We need the gear that turns the drive through a right angle in a toy-sized gearmotor. Its axis is z, and z = 0 is the height of the motor's axis, which crosses it squarely.

A PA6 motor pinion of 9 teeth, module 0.5 and 2.85 mm tip radius lies 4.8 to 9.8 mm from our axis. We want 24:9 here. The gear then drives a 36-tooth PA6 wheel at 12 mm centres, 3:1, which lies between z = −6.7 and −4.3. Above that wheel, its round collar of 4.72 mm radius stands beside ours.

Our gear turns freely on a fixed 2 mm steel pin, between a seat at z = −7.2 and another loose gear at z = 3.5. That gear must not sink onto the motor pinion. Peak torque is 5.6 mN m, at up to 3,600 rpm, in grease. Quantity: 8,000 a year.

Both mating gears are PA6, so this one is acetal, which runs well against it and on a steel pin. Injection moulding makes both sets of teeth in one piece. The mould parts at the back of the disc.

The 24 crown teeth stand 1 mm high on a disc 1 mm thick, between radii of 5.9 and 7 mm. The disc's face lies at z = −2.95, which leaves 0.1 mm under the motor pinion's tips. Its radius of 7.15 mm clears the neighbour's collar by 12 − 7.15 − 4.72 = 0.13 mm.

Below it sits a 12-tooth pinion from z = −7.1 to −3.95, longer than the wheel it drives. Its profile is shifted by 0.3 module, since 12 standard teeth would be undercut.

A slim hub rises past the motor pinion to z = 3.4 and holds the upper gear clear of it. The bore is 2.1 mm, for free running.

CAD program (build123d, mm):

```python
"""Crown gear. Its hub keeps the upper gear clear of the motor's pinion."""

import math
from build123d import *

sin, cos = lambda a: math.sin(math.radians(a)), lambda a: math.cos(math.radians(a))
GEAR_BORE = 2.1
MODULE = 0.5
PRESSURE_ANGLE = 20
SHIFT = 0.3
BACKLASH = 0.04
CROWN_TEETH = (24, 12)
CROWN_Z = (-7.1, -3.95, -2.95, 3.4)
LOW = (Align.CENTER, Align.CENTER, Align.MIN)


def polar(radius, angle):
    return radius * cos(angle), radius * sin(angle)


def teeth(count, shift, addendum):
    """The outline of an involute gear with a tooth on +x; each flank is one arc."""
    pitch_r = MODULE * count / 2
    base_r, tip_r, root_r = pitch_r * cos(PRESSURE_ANGLE), pitch_r + MODULE * (addendum + shift), pitch_r - MODULE * (1.25 - shift)
    involute = lambda a: math.tan(a) - a
    thickness = MODULE * (math.pi / 2 + 2 * shift * math.tan(math.radians(PRESSURE_ANGLE))) - BACKLASH
    half = lambda r: math.degrees(thickness / 2 / pitch_r + involute(math.radians(PRESSURE_ANGLE)) - involute(math.acos(min(1, base_r / r))))
    foot_r = max(base_r, root_r)
    flank = (foot_r, (foot_r + tip_r) / 2, tip_r)
    with BuildSketch() as outline:
        with BuildLine():
            for k in range(count):
                at, then = k * 360 / count, (k + 1) * 360 / count
                for side in (-1, 1):
                    ThreePointArc([polar(r, at + side * half(r)) for r in flank])
                    if foot_r > root_r:
                        Line(polar(root_r, at + side * half(root_r)), polar(foot_r, at + side * half(foot_r)))
                Line(polar(tip_r, at - half(tip_r)), polar(tip_r, at + half(tip_r)))
                Line(polar(root_r, at + half(root_r)), polar(root_r, then - half(root_r)))
        make_face()
    return outline.sketch


def toothed(count, shift, z0, z1, addendum=1):
    with BuildPart() as part:
        extrude(Plane.XY.offset(z0) * teeth(count, shift, addendum), z1 - z0, dir=(0, 0, 1))
    return part.part


foot, back, face, top = CROWN_Z
with BuildPart() as tooth:
    for radius, root, tip in ((5.9, 0.52, 0.22), (7, 0.75, 0.13)):
        with BuildSketch(Plane.YZ.offset(radius)):
            Polygon((-root, face), (root, face), (tip, face + 1), (-tip, face + 1), align=None)
    loft(ruled=True)
with BuildPart() as part:
    add(toothed(CROWN_TEETH[1], SHIFT, foot, back))
    with Locations((0, 0, back)):
        Cylinder(7.15, face - back, align=LOW)
        Cone(2.2, 2, top - back, align=LOW)
    with PolarLocations(0, CROWN_TEETH[0]):
        add(tooth.part)
    Hole(GEAR_BORE / 2)

result = part.part
```
